The sheet-metal cover over a row of live terminals has to be closed at each end against a hot plate that slides past it. Seen from the end, with the plate's upright front face as datum, the cover's front is 48.5 mm away on the inside and 84.6 mm high there. Its top rises toward the plate at 5°, and the inner fold between them has a radius of 4.5 mm. The cover's metal end plate stops 0.5 mm short of the hot plate. The plate's flat face reaches from 48 to 87 mm above the cover's lower edge; above it a slot takes the edge of the cover's top, and below it the terminal carrier's own back wall closes the space, as far as the carrier reaches. Between that end plate and the terminal carrier is 6.5 mm. The plate reaches 200 °C and moves up to 6.4 mm lengthwise. Two per table make 40 a year.

Rubber can touch the moving plate where the metal end can't, and silicone rated for 260 °C has margin over 200 °C. I cut the piece from 6 mm sheet, which leaves 0.5 mm to the terminal carrier. At 40 a year a laser needs no cutting die.

The outline follows the inside of the cover, with the 5° top and a 4.5 mm corner, so the cover and its end plate back the gasket. Toward the plate it is 1 mm longer than the space. Where it meets the plate, that squeezes it by 1 mm in 49.5, or 2%, when cold, which closes the 0.5 mm gap left by the metal. Silicone grows by about 0.025% per kelvin, so at 200 °C throughout it would be 2.2 mm longer, and squeezed by 3.2 mm, or 6%. With a modulus of about 3 N/mm² that is about 45 N on the 39 by 6 mm that touch, still light enough for the plate to slide along its edge. Below the plate the gasket's edge is free, and between the gasket and the end of the carrier's back wall a slit of 0.5 mm stays open, too narrow for a 1 mm test wire.

The part in build123d (millimetres):

```python
"""Cover gasket. Silicone for 260 C. It lines the cover's end, and its edge presses on the plate, which slides past it.

y runs toward the plate from the cover's outer front face, so the plate's face is at y = 50; z runs up from the cover's lower edge.
"""

import math
from build123d import *

SHEET = 1.52
LONG_R = 4.5
DUCT_W = 50
COVER_H = 86
COVER_SLOPE = 5
GASKET_T = 6
GASKET_NIP = 1


def cover_top(y, under=0):
    """A point of the cover's sloping top, so far under its outer face."""
    slope = math.radians(COVER_SLOPE)
    return y, COVER_H + y * math.tan(slope) - under / math.cos(slope)


def duct_outline(back, under=0):
    """The duct seen from its end, so far under the cover's outer face."""
    with BuildSketch() as outline:
        Polygon((under, 0), (back, 0), cover_top(back, under), cover_top(under, under), align=None)
        fillet(outline.vertices().group_by(Axis.X)[0].sort_by(Axis.Y)[-1], LONG_R + SHEET - under)
    return Plane.YZ * outline.sketch


with BuildPart() as gasket:
    extrude(duct_outline(DUCT_W + GASKET_NIP, SHEET), GASKET_T / 2, both=True)

result = gasket.part
```
